This cover encloses the motor and circuit board at the left hip of a walking trainer. Datum: hip axis at the lever's mid-plane; x rear, y up, z outward, mm.
- Inside: reducer Ø95; motor Ø94 to z 84; bracket x ±28 to y 75; warm board with leads, x ±35, y 49–85, to z 103.
- Neck x ±20, z ±15 leaves upward.
- Lever 32 wide, 10 thick hangs down and swings 108° forward, 21° back, plus 3°. Beyond radius 73 it is 32 thick. Keep 12 mm fingers out beside it; leave 25 mm at both ends.
- M4 threads at (±40, 0), face z 84.
- Inner cover ends at z −0.5: radius 70, box x ±39 to y 79.
- Separate lid, z 101.5–109, also screwed at (−41, 80.5) and (85.5, 80.5), seats z 106.5.
- M17 and M12 sockets face down at y 25, x 72, z 55 and 86.
- No leg load; 60 a year.

Sixty a year of such a stepped hollow shape does not repay a mould, so it is printed in PA12 powder and painted, with 2.5 mm walls.

The first 40 mm follow the inner cover's radius of 70, which stops 3 mm short of the lever's thick part. Further out the body narrows to radius 51, 1.5 mm clear of the motor, with a box on top for the board. That box runs back to x 95 to give the two sockets a floor at y 25.

The lever's slot is cut 5.8 mm deep into the inner edge, leaving 0.8 mm beside the lever, and ends 25 mm past its extreme positions.

The outer end is open, so the board can be plugged in before the lid goes on. Two 3 mm lugs rest on the motor's face at the M4 threads. Two posts carry heat-set inserts for the lid's upper screws. Five 3 mm slots in the rear wall let the board's heat out.

The model, in build123d:

```python
"""Left hip outer cover."""

import math
from build123d import *

ARM_T = 30
NECK = 20
HIP_RANGE = (-21, 108)
OVERRUN = 3
SOCKET = 32
BRAKE = 84
BLOCK_TOP = 75
COVER_BOSSES = [(-40, 0), (40, 0)]
WALL = 2.5
BARREL_R = 51
BOX_HALF = 39
BOX_TOP = 90
SLOT_HALF = 5.8
HIP_R, HIP_DISC, HIP_OUT, HIP_BACK, HIP_UNDER, HUMP_TOP = 70, 40, 109, 95, 25, 79  # the box stands out as far as the coaxial drive needs
KNEE_BOX_TOP = 186
HIP_LID_SCREWS = [(x, BOX_TOP - 9.5) for x in (10 - BARREL_R, HIP_BACK - 9.5)]
LID = 8
LUG_T = 3
FINGER = 25
HIP_SOCKETS = [(72, 55, 17), (72, 86, 12)]
Y = Vector(0, 1, 0)
Z = Vector(0, 0, 1)
UP = (Align.CENTER, Align.CENTER, Align.MIN)
CUT = Mode.SUBTRACT
CLEAR = {3: 3.4, 4: 4.5, 5: 5.5, 6: 6.6, 8: 9}


def level(points, z):
    return [(x, y, z) for x, y in points]


def block(x0, x1, y0, y1, z0, z1, mode=Mode.ADD):
    with Locations(((x0 + x1) / 2, (y0 + y1) / 2, (z0 + z1) / 2)):
        Box(abs(x1 - x0), abs(y1 - y0), abs(z1 - z0), mode=mode)


def rod(spots, along, d, length, mode=Mode.ADD):
    with Locations(*[Plane(p, z_dir=along) for p in spots]):
        Cylinder(d / 2, length, align=UP, mode=mode)


def prism(sketch, start, end, plane=Plane.XY, mode=Mode.ADD):
    extrude(plane.offset(start) * sketch, amount=end - start, dir=plane.z_dir, mode=mode)


def shape(points, radius=0):
    """A polygon with rounded corners; a corner may carry its own radius as a third number."""
    with BuildSketch() as s:
        with BuildLine():
            Polyline([p[:2] for p in points], close=True)
        make_face()
        for p in points:
            if r := (p[2] if len(p) > 2 else radius):
                fillet(s.vertices().sort_by_distance((*p[:2], 0))[0], r)
    return s.sketch


def panel(x0, x1, y0, y1, radius=0):
    return shape([(x0, y0), (x1, y0), (x1, y1), (x0, y1)], radius)


def fan(start, end, half, reach=200):
    """What a bar of width 2 x half along +y sweeps between two angles, counted toward -x."""
    spoke = lambda a, x, y: tuple(Vector(x, y).rotate(Axis.Z, a))[:2]
    middle = (start + end) / 2
    apex = spoke(middle, 0, -half / math.sin(math.radians(end - start) / 2))
    return shape([apex, spoke(start, half, reach), spoke(middle, 0, 2 * reach), spoke(end, -half, reach)])


def outline_of(inset, radius, corners=None, corner_r=6):
    """A cover's side view: a circle round the axis, with a box on it."""
    with BuildSketch() as s:
        Circle(radius - inset)
        if corners:
            add(shape([(x - math.copysign(inset, x), y - inset if y > 50 else y + inset * (y > 0)) + ((corner_r - inset,) if y > 0 else ()) for x, y in corners]))
    return s.sketch


def shell_of(steps, closed_in):
    """Hollow body from (radius, box corners, start, end) steps; closed_in: the wall is at the inner end, else at each outer end."""
    with BuildPart() as p:
        for radius, corners, start, end in steps:
            with BuildPart() as step:
                prism(outline_of(0, radius, corners), start, end)
                fillet(step.faces().sort_by(Axis.Z)[0 if closed_in else -1].edges(), 2)
        for radius, corners, start, end in steps:
            prism(outline_of(WALL, radius, corners), start + 3 * closed_in, end - WALL * (not closed_in), mode=CUT)
    return p.part


def box_corners(half, top, foot=None):
    return [(-(foot or half), 0), (foot or half, 0), (half, top), (-half, top)]


HIP_BOX = [(-BARREL_R + 0.5, 0), (30, 0), (30, HIP_UNDER), (HIP_BACK, HIP_UNDER), (HIP_BACK, BOX_TOP), (-BARREL_R + 0.5, BOX_TOP)]


def lever_slot(forward, backward):
    start, end = 180 - forward - OVERRUN, 180 + backward + OVERRUN
    with BuildSketch() as slot:
        add(fan(start, end, SOCKET / 2))
        add(Rot(0, 0, start) * panel(0, SOCKET / 2 + FINGER, 0, 2 * HIP_R))
        add(Rot(0, 0, end) * panel(-SOCKET / 2 - FINGER, 0, 0, 2 * HIP_R))
    prism(slot.sketch, -SLOT_HALF, SLOT_HALF, mode=CUT)


def open_end(end):
    """An outer cover is open under its lid, and has two lugs for the lid's screws."""
    block(-HIP_BACK, HIP_BACK, -HIP_R, KNEE_BOX_TOP, end - LID, end, CUT)
    for x, y in COVER_BOSSES:
        block(0.85 * x, math.copysign(BARREL_R - 1.5, x), -6, 6, BRAKE, BRAKE + LUG_T)
    rod(level(COVER_BOSSES, BRAKE), Z, CLEAR[4], LUG_T, CUT)


def handed(s):
    if s < 0:
        mirror(about=Plane.YZ, mode=Mode.REPLACE)


s = 1

with BuildPart() as p:
    add(shell_of([(HIP_R, box_corners(BOX_HALF, HUMP_TOP), 0, HIP_DISC), (BARREL_R, HIP_BOX, HIP_DISC - 4, HIP_OUT)], False))
    with BuildSketch() as wall:  # the box's inner side, where it stands beyond the disc
        add(outline_of(0.5, BARREL_R, HIP_BOX))
        add(outline_of(WALL, HIP_R, box_corners(BOX_HALF, HUMP_TOP)), mode=CUT)
    prism(wall.sketch, HIP_DISC - 4, HIP_DISC - 1.5)
    lever_slot(HIP_RANGE[1], -HIP_RANGE[0])
    block(-NECK - 3.5, NECK + 3.5, BLOCK_TOP, BOX_TOP, -1, ARM_T / 2 + 0.5, CUT)
    open_end(HIP_OUT)
    for x, y in HIP_LID_SCREWS:
        block(x, x + math.copysign(7.5, x), y, y + 7.5, HIP_OUT - 20, HIP_OUT - LID - WALL)
    rod(level(HIP_LID_SCREWS, HIP_OUT - 20), Z, 9, 20 - WALL)
    rod(level(HIP_LID_SCREWS, HIP_OUT - WALL), -Z, 5, 7, CUT)  # heat-set inserts
    for x, u, thread in HIP_SOCKETS:
        rod([(x, HIP_UNDER - 1, u)], Y, thread + 0.4, WALL + 2, CUT)
    for k in range(5):  # vents
        block(HIP_BACK - 5, HIP_BACK + 1, 50, 78, 56 + 8 * k, 59 + 8 * k, CUT)
    handed(s)

result = p.part
```
